The thumb of a prosthetic hand swings sideways on an upright axis, and this wheel drives it at 30:1 from a single-start, right-hand steel worm of module 0.6 and 7.2 mm pitch diameter, whose axis passes 12.6 mm away. It passes its torque to a steel cone inside it, 12 degrees a side, 12.8 mm across at the wheel's upper face and 1.7 mm long; from below, two 12.5 mm disc springs and a 14 mm shim press the wheel onto that cone with 275 N, and the pair must slip at 0.8 to 1.2 N m when the thumb is knocked. It runs in grease, turns only 90 degrees in use, and 500 are made a year.

The wheel is also half of a slipping clutch, so its bore matters as much as its teeth. The cone multiplies the springs' force: at a friction of 0.125, 275 x 0.125 x 6.2 / sin 12 gives 1.03 N m. The springs meet at their 6.2 mm bores and drag there with another 275 x 0.125 x 3.1 = 107 N mm, so the clutch slips at 1.13 N m. At a friction of 0.15 that becomes 1.36 N m, which is too much, so each clutch is set to 1 N m on a torque gauge by the thickness of its shim: a thinner one eases the springs.

The ratio fixes 30 teeth on an 18 mm pitch circle. At the highest slip torque a tooth sees 1,200 / 9 = 133 N. With a face of 5 mm that is 133 / (5 x 0.6 x 0.36) = 123 MPa, which phosphor bronze carries, and bronze runs well on both the steel worm and the cone.

A sink 14.2 mm wide and 3 mm deep hides shim and springs inside the wheel. It leaves 2 mm of cone, enough for the 1.7 mm mate, and a 1.15 mm rim under the teeth. The blank is turned, then hobbed straight through at the worm's lead angle of 4.8 degrees. Running in beds the teeth, so no throat is cut.

CAD program (FreeCAD, mm):

```python
"""Worm wheel. Right-hand helical teeth, with a gap toward the worm at mid height."""

import math
import FreeCAD as App
import Part
from FreeCAD import Vector

SWING_ANGLE = 60
MODULE = 0.6
WHEEL_TEETH = 30
WHEEL_B = 5
WORM_PD = 7.2
BACKLASH = 0.08
WORM_LEAD = math.pi * MODULE
SHIM_D = 14
CLUTCH_SINK = (SHIM_D + 0.2, 3)
CONE_D = 12.8
CONE_ANGLE = 12


def polar(r, degrees):
    return r * math.cos(math.radians(degrees)), r * math.sin(math.radians(degrees))


def closed(corners):
    """A wire from corners that are each a point, or the three points of an arc, with lines between them."""
    edges = []
    for corner, following in zip(corners, corners[1:] + corners[:1]):
        if len(corner) == 3:
            edges.append(Part.Arc(*corner).toShape())
        edges.append(Part.LineSegment(corner[-1], following[0]).toShape())
    return Part.Wire(edges)


def cone_d(below):
    """The clutch cone's diameter below the wheel's top face."""
    return CONE_D - 2 * below * math.tan(math.radians(CONE_ANGLE))


# The teeth are hobbed straight through and run in on the worm, in place of a throat
pitch = MODULE * WHEEL_TEETH / 2
base, twist = polar(pitch, 20)[0], math.degrees(WHEEL_B * MODULE / WORM_PD / pitch)


def involute(r):
    angle = math.acos(min(base / r, 1))
    return math.degrees(math.tan(angle) - angle)


def flank(tooth, side, radii):
    half = math.degrees((WORM_LEAD / 2 - BACKLASH) / 2 / pitch) + involute(pitch)
    return [Vector(*polar(r, (tooth + 0.5) * 360 / WHEEL_TEETH + SWING_ANGLE - twist / 2 + side * (half - involute(r))), 0) for r in radii]


root, radii, corners = [pitch - 1.25 * MODULE], [base, pitch, pitch + MODULE], []
for k in range(WHEEL_TEETH):
    corners += [flank(k, -1, root), flank(k, -1, radii), flank(k, 1, radii[::-1]), flank(k, 1, root)]

spine = Part.Wire(Part.makeLine(Vector(0, 0, 0), Vector(0, 0, WHEEL_B)))
helix = Part.Wire(Part.makeHelix(WHEEL_B * 360 / twist, WHEEL_B, 1).Edges)
sweep = Part.BRepOffsetAPI.MakePipeShell(spine)
sweep.setAuxiliarySpine(helix, True, 0)
sweep.add(closed(corners))
sweep.build()
sweep.makeSolid()
wheel = sweep.shape()

wheel = wheel.cut(Part.makeCone(cone_d(WHEEL_B) / 2, CONE_D / 2, WHEEL_B))
wheel = wheel.cut(Part.makeCylinder(CLUTCH_SINK[0] / 2, CLUTCH_SINK[1]))

result = wheel
Part.show(result)
```
